In a robot arm's elbow, a belt pulley must stand still relative to the lower link while the forearm turns round it. This part holds the pulley from below, through the hollow elbow shaft. Two per robot, 400 a year.

Heights are from a downward-facing ledge in the lower link.
- Ledge: M4 threads on a 58 mm circle at 30, 90, 270 and 330 degrees, round an opening 49 mm wide. Leads run 3.1 mm below it.
- Shaft: 20 mm bore. At its top a 17 x 23 x 4 bearing, from 40.7 to 44.7, steadies the tie.
- Pulley: bore 17 mm with five flats 15 mm across (H6), from 55 to 66.5. It must have no play and fit one way only. An M14 x 1 nut, 7 mm high, holds it.
- A cable and a tube, 7.7 mm wide together, pass up the middle.

The belt turns the pulley with up to 7 N m and pulls it sideways with 600 N, at height 62.

It must be a hollow post on a flange, so I turn it, and then mill the flats and drill the flange. The side pull acts about 19 mm above the bearing: 600 N x 19 mm = 11.4 N m. A tube 17 mm outside and 10 inside has a section modulus of 425 mm³, so the stress is 27 MPa. Aluminium 7075 carries that easily and is light at the end of a moving link.

The flange is 69 mm across and spans the opening. It is 3 mm thick, just above the leads. The stem is 18.5 mm up to the bearing, which leaves 0.75 mm to the shaft's bore, and then steps to 17 mm.

The five flats are milled 15.04 mm across, so the pulley presses on without play. The sixth side stays round and fixes its position. The bore is 11 mm below and 10 mm above, and it opens to 20 mm at the foot, so that the leads don't bend over an edge.

The part in CadQuery (millimetres):

```python
"""Elbow tie. z = 0 is the flange's underside, 3 mm below the link's ledge, so heights on the part are 3 mm more than from the ledge.
ELBOW_FLANGE_Z and shaft_top count from the lower link's underside, 5.5 mm below the ledge; NUT_SEAT_Z, TIE_TOP and the pulley's z from the forearm's, 49 mm above that."""

import math
import cadquery as cq

CLEAR = {2: 2.4, 2.5: 2.9, 3: 3.4, 4: 4.5, 5: 5.5, 6: 6.6}
TIGHT = 0.02  # half of it comes off the journal, so that the bearing slides on
CLAMP = 0.3  # left open between the stem and the bearing, and over the elbow shaft's top
UPPER_Z = 570
FORE_Z = 619
ELBOW_RISE = FORE_Z - UPPER_Z
PILOT_H = 1.5
TIE_BEARING = (17, 23, 4)
TIE_D = 17
TIE_BORE = 10
TIE_MOUTH = 11
TIE_THREAD = 14
ELBOW_FLANGE, ELBOW_FLANGE_Z, ELBOW_FLANGE_PCD, ELBOW_FLANGE_ANGLES, ELBOW_MOUTH = 69, (2.5, 5.5), 58, (30, 90, 270, 330), 20
TIE_HEX = 15
NUT_SEAT_Z = 23
TIE_TOP = 30
FLATS_TIGHT = 0.04  # the milled flats are so much wider than the pulley's H6 bore
ELBOW_PULLEY_Z = (11.5, 24.5)


def polar(r, angle):
    return r * math.cos(math.radians(angle)), r * math.sin(math.radians(angle))


TIE_JOURNAL = TIE_D - TIGHT / 2
ELBOW_FLANGE_SPOTS = [polar(ELBOW_FLANGE_PCD / 2, a) for a in ELBOW_FLANGE_ANGLES]


def shaft_top(rise):
    return rise + PILOT_H - CLAMP  # top of the elbow shaft and of the bearing in it, from the lower link's underside


TIE_RELIEF = 1.6
ELBOW_TIE_RISE = ELBOW_RISE - ELBOW_FLANGE_Z[0]
ELBOW_TIE_SEAT = ELBOW_TIE_RISE + ELBOW_PULLEY_Z[0]

(low, high), d = ELBOW_FLANGE_Z, TIE_D + 1.5
t, under = high - low, shaft_top(ELBOW_RISE) - TIE_BEARING[2] - CLAMP - low
end, top = ELBOW_TIE_RISE + NUT_SEAT_Z - 0.5, ELBOW_TIE_RISE + TIE_TOP

# A hollow post from its flange to a still pulley; its bearing slides on.
post = (
    cq.Workplane("XZ")
    .polyline([
        (TIE_MOUTH / 2, (ELBOW_MOUTH - TIE_MOUTH) / 2),
        (ELBOW_MOUTH / 2, 0),
        (ELBOW_FLANGE / 2 - 0.3, 0),
        (ELBOW_FLANGE / 2, 0.3),
        (ELBOW_FLANGE / 2, t - 0.3),
        (ELBOW_FLANGE / 2 - 0.3, t),
        (d / 2, t),
        (d / 2, under),
        (TIE_JOURNAL / 2, under),
        (TIE_JOURNAL / 2, end - 1),
        (TIE_JOURNAL / 2 - 1, end),
        (TIE_THREAD / 2 - 0.7, end),
        (TIE_THREAD / 2 - 0.7, end + TIE_RELIEF),
        (TIE_THREAD / 2, end + TIE_RELIEF),
        (TIE_THREAD / 2, top - 0.6),
        (TIE_THREAD / 2 - 0.6, top),
        (TIE_BORE / 2 + 0.6, top),
        (TIE_BORE / 2, top - 0.6),
        (TIE_BORE / 2, top / 2),
        (TIE_MOUTH / 2, top / 2 - 0.18),
    ])
    .close()
    .revolve(360, (0, 0), (0, 1))
)

# A pulley's seat on a shaft: a hexagon without its +y side.
across = TIE_HEX + FLATS_TIGHT
r = across / math.sqrt(3)
flats = (
    cq.Workplane("XY", origin=(0, 0, ELBOW_TIE_SEAT))
    .circle(TIE_D)
    .polyline([(r, 0), (0, across), (-r, 0), polar(r, 240), polar(r, 300)])
    .close()
    .extrude(end - ELBOW_TIE_SEAT)
)

holes = (
    cq.Workplane("XY", origin=(0, 0, -0.3))
    .pushPoints(ELBOW_FLANGE_SPOTS)
    .circle(CLEAR[4] / 2)
    .extrude(t + 0.6)
)

result = post.cut(flats).cut(holes)
```
